The lid of a pool robot is fixed to its dirt basket, and the owner lifts both out by it with one wet hand. Measured forward from the robot's middle and up from the floor, the basket has four posts with tops at (−14, 246.5) and (62, 235.5) mm, 66 and 50 mm to each side; behind, the lid meets a fixed hump along a slanted line from (−49.5, 263) to (−34, 208), and its lower edge follows the hull's collar from there down to the nose at (129, 169). A trim strip 12 mm wide and 1.8 mm thick lies along the middle, arched to 360 mm radius with its top at 266 mm, with 3 mm pegs at 20, 65 and 108 mm. Magnets under the basket and its load resist with 85 N, trapped air must escape as the robot sinks, and it lies in the sun; 20,000 a year.

ASA keeps its gloss in the sun, and the domed shape in three tiers comes from one mould with a 2.5 mm wall, which is 3.7 to 4 mm thick in the lowest tier. The joint to the hump is 0.3 mm wide.

The owner needs a grip that adds nothing to the height, so it is sunk into the rear of the lid. It is 100 mm wide, and the roof overhangs it by 25 mm with about 21 mm of height for the fingers. Even as a plain cantilever the roof sees only 20 N/mm² at 85 N (85 × 25 / 104 mm³), and the grip's side walls support it as well.

Air gathers at the top of the dome. Two holes, 5 × 5 mm, lead it through the grip's front wall just under the roof. The slide that forms the grip forms them too.

Four bosses reach down to the basket's posts and are screwed from below, so no screw shows. A ridge along the middle seats the strip, with three holes whose lands inside let the pegs be staked.

The model, in build123d:

```python
"""Lid."""

import math
from functools import cache
from build123d import *

THIN = 2.5
DRAFT = 0.6
GAP = 0.3
BIG_PILOT = 3.3
BIG_BOSS = 8.6
SMALL_PILOT = 2.3
SMALL_BOSS = 6.4
ROOF = [(-175, 250), (-150, 256), (-120, 260.5), (-85, 263), (-50, 264.5), (-10, 264), (35, 259.5), (70, 248), (97, 232), (115, 216), (127, 201), (138, 183)]
ROOF_R = 1100  # its crown from side to side
SEAM = ((-49.5, 263), (-34, 208))  # the slanted joint between lid and hump
LID_EDGE = [(-80, 210), (-34, 208), (5, 203), (45, 194), (85, 182), (115, 173), (145, 165)]
BROW = [(-75, 61, 259), (-35, 70, 260), (5, 79, 259), (40, 83, 253), (71, 82, 242), (97, 73, 226), (114, 54, 211), (122.5, 27, 202), (124.5, 0, 199)]
TEMPLE = [(-75, 79, 250), (-35, 86, 251), (5, 91, 248), (41, 92, 241), (74, 89, 229), (100, 78, 213), (117.5, 57, 200), (125, 29, 193), (126.5, 0, 191)]
CHEEK = [(-75, 89, 237), (-35, 95, 237), (5, 98, 234), (42, 98, 226), (76, 94, 213), (103, 82, 199), (120, 59, 189), (126, 30, 184), (127.5, 0, 183)]
JAW = [(-75, 106, 205), (-35, 110, 203), (5, 112, 198), (44, 111, 189), (80, 103, 178), (106, 87, 170), (122, 61, 165), (128, 31, 163), (129.5, 0, 162)]
STEP = 1.2  # each tier of the lid stands this far outside the one above
RIDGE_X, RIDGE_R, RIDGE_TOP, RIDGE_NOSE = -15, 360, 266, 121  # the ridge's nose stands upright under the strip
STRIP_W, STRIP_T, STRIP_END, STRIP_PEGS = 12, 1.8, 125, (20, 65, 108)
GRIP_X, GRIP_Y, GRIP_CORNER, GRIP_FLOOR, GRIP_END = -17, 50, 15, 240, 8
PEG_D = 3
PEG_HEAD = (5.2, 3.4, 2)
LID_VENT = 5
LID_VENT_AT = (20, 254.8)
TOWERS = [(-14, 66, 246.5), (62, 50, 235.5)]  # where the lid is screwed to the basket: x, y and height
SIDES = (1, -1)  # left, right


def block(x0, x1, y0, y1, z0, z1):
    return Solid.make_box(x1 - x0, y1 - y0, z1 - z0, Plane((x0, y0, z0)))


def slab(outline, half=200):
    """A side outline (x, z) drawn out across the robot."""
    return Solid.extrude(Face(Wire.make_polygon([(x, -half, z) for x, z in outline])), (0, 2 * half, 0))


def under(curve):
    """The face below a side curve (x, z)."""
    first, last = (curve[0][0], 0, curve[0][1]), (curve[-1][0], 0, curve[-1][1])
    return Face(Wire([Edge.make_spline([Vector(x, 0, z) for x, z in curve]), *Wire.make_polygon([last, (last[0], 0, 0), (first[0], 0, 0), first], close=False).edges()]))


def ring(points):
    """A closed section: a curve through the points and their mirror images, shut by a line."""
    both = [Vector(p) for p in points] + [Vector(x, -y, z) for x, y, z in points[-2::-1]]
    return Wire([Edge.make_spline(both, parameters=list(range(len(both)))), Edge.make_line(both[-1], both[0])])


def inset(points, by, rise=0, z=None):
    """The same ring drawn in by so much in plan, raised, or laid flat at z."""
    way = 1 if points[-1][0] > points[0][0] else -1
    line = [points[0], *points, (points[-2][0], -points[-2][1], 0)]
    moved = []
    for before, (x, y, high), after in zip(line, points, line[2:]):
        along = Vector(after[0] - before[0], after[1] - before[1]).normalized() * by * way
        moved.append((x + along.Y * (len(moved) > 0), y - along.X, high + rise if z is None else z))
    return moved


def skin(*bands):
    """A solid from smooth bands of rings that meet in creases; the first and the last ring are flat."""
    faces = [face for band in bands for face in Shell.make_loft([ring(points) for points in band], ruled=len(band) == 2).faces()]
    return Solid(Shell([*faces, Face(ring(bands[0][0])), Face(ring(bands[-1][-1]))])).fix()


@cache
def roof(wall=0):
    """All that lies under the arched top of lid and hump."""
    curve = [(x - wall * max(x, 0) / 150, z - wall * (1 - max(x, 0) / 400)) for x, z in ROOF]
    pivot = Axis((0, 0, ROOF[4][1] - ROOF_R), (1, 0, 0))
    return Solid.revolve(under(curve).rotate(pivot, -8), 16, pivot)


def seam_x(z):
    (x1, z1), (x0, z0) = SEAM
    return x0 + (x1 - x0) * (z - z0) / (z1 - z0)


def behind_seam(shift=0):
    return slab([(seam_x(20) + shift, 20), (seam_x(300) + shift, 300), (-300, 300), (-300, 20)])


def under_lid_edge(rise=0):
    return Solid.extrude(Pos(0, -200, 0) * under([(x, z + rise) for x, z in LID_EDGE]), (0, 400, 0))


def ridge_sweep(section, start, end):
    """A cross-section (y, depth under the strip's top) carried along the ridge's arc between two x."""
    pivot = Axis((RIDGE_X, 0, RIDGE_TOP - RIDGE_R), (0, 1, 0))
    first, last = (math.degrees(math.asin((x - RIDGE_X) / RIDGE_R)) for x in (start, end))
    face = Face(Wire.make_polygon([(RIDGE_X, y, RIDGE_TOP - depth) for y, depth in [*section, *((-y, depth) for y, depth in section[::-1])]]))
    return Solid.revolve(face.rotate(pivot, first), last - first, pivot)


def plinth(x0, x1, half, corner, z0, z1, taper=DRAFT, y=0):
    """A rounded oblong of the given size at z0 that narrows toward z1 (or widens, with a negative taper)."""
    less = abs(z1 - z0) * math.tan(math.radians(taper))
    ends = [Wire.make_rect(x1 - x0 - 2 * d, 2 * (half - d), Plane(((x0 + x1) / 2, y, z))) for z, d in ((z0, 0), (z1, less))]
    return Solid.make_loft([end.fillet_2d(corner - d, end.vertices()) for end, d in zip(ends, (0, less))], ruled=True)


@cache
def dome(wall=0):
    """The lid as one solid of three tiers and a ridge, or the room inside it."""
    step = 0 if wall else STEP
    jaw, brow = inset(JAW, wall * 1.1 + STEP * bool(wall)), inset(BROW, wall * 1.1, -wall * 0.6)
    cheek, temple = inset(CHEEK, wall * 1.1, -wall * 0.2), inset(TEMPLE, wall * 1.1, -wall * 0.5)
    ledge, visor = inset(cheek, -step, -step / 3), inset(brow, step, step / 3)
    bands = [(inset(jaw, -1, z=150), jaw), (jaw, ledge), (ledge, cheek), (cheek, temple, brow), (brow, visor), (visor, inset(visor, 12, z=285))]
    tiers = skin(*(band for band in bands if band[0] != band[-1])) & roof(wall)
    top = STRIP_T + wall
    ridge = ridge_sweep([(STRIP_W / 2 - 0.5 - wall * 0.8, top), (15 - wall, 33)], RIDGE_X + 45 * bool(wall), STRIP_END + 10)
    return tiers + (ridge & plinth(-60, RIDGE_NOSE - wall, 16, 15, 205, 275, 1))


def turned(outline, mode=Mode.ADD):
    """An outline (radius, height) turned about z."""
    add(Solid.revolve(Face(Wire.make_polygon([(r, 0, z) for r, z in outline])), 360, Axis.Z), mode=mode)


def post(d, z0, z1, taper=DRAFT, mode=Mode.ADD):
    """A round post or hole of diameter d at z0 that narrows toward z1."""
    r = d / 2 - abs(z1 - z0) * math.tan(math.radians(taper))
    turned([(0, z0), (d / 2, z0), (r, z1), (0, z1)], mode)


def hole(d, z0, z1, taper=0):
    post(d, z0, z1, taper, Mode.SUBTRACT)


def boss(z0, z1, big=True, depth=None):
    """A screw boss from its root at z0 to its face at z1."""
    post(BIG_BOSS if big else SMALL_BOSS, z0, z1)
    hole(BIG_PILOT if big else SMALL_PILOT, z1, z1 - math.copysign(depth or abs(z1 - z0) - 1, z1 - z0), DRAFT)


def grip(grow=0):
    return plinth(-90, GRIP_END + grow, GRIP_Y + grow, GRIP_CORNER + grow, GRIP_FLOOR - grow, 275, -1)


def grip_opening():
    return plinth(-90, GRIP_X, GRIP_Y, GRIP_CORNER, GRIP_FLOOR + 5, 275, -1)


def ridge_z(x):
    return RIDGE_TOP - RIDGE_R + math.sqrt(RIDGE_R ** 2 - (x - RIDGE_X) ** 2)


def strip_seat(x):
    """The land inside the lid on which a peg of the strip is staked."""
    return ridge_z(x) - STRIP_T - THIN - 1.6


def lid_vents():
    """Two air holes through the front wall of the grip, just under the roof."""
    y, z = LID_VENT_AT
    return [block(GRIP_END - 1, GRIP_END + THIN + 0.8, s * y - LID_VENT / 2, s * y + LID_VENT / 2, z, z + LID_VENT) for s in SIDES]


with BuildPart() as lid:
    add(dome() - dome(THIN) - under_lid_edge())
    add((grip(THIN) - grip()) & roof(THIN / 2))  # fingers reach under the roof
    add([grip_opening(), behind_seam(GAP), *lid_vents()], mode=Mode.SUBTRACT)
    with BuildPart(mode=Mode.PRIVATE) as bosses:
        for x, y, z in TOWERS:
            with Locations((x, y), (x, -y)):
                boss(z + 22, z, depth=12)
    add(bosses.part & roof(THIN / 2))
    for x in STRIP_PEGS:
        with Locations(Pos(x, 0) * Rot(0, 0, 90)):
            post(PEG_HEAD[0] + 0.6, ridge_z(x) - STRIP_T - 1.3, strip_seat(x))
            hole(PEG_D + 0.1, strip_seat(x), ridge_z(x))

result = lid.part
```
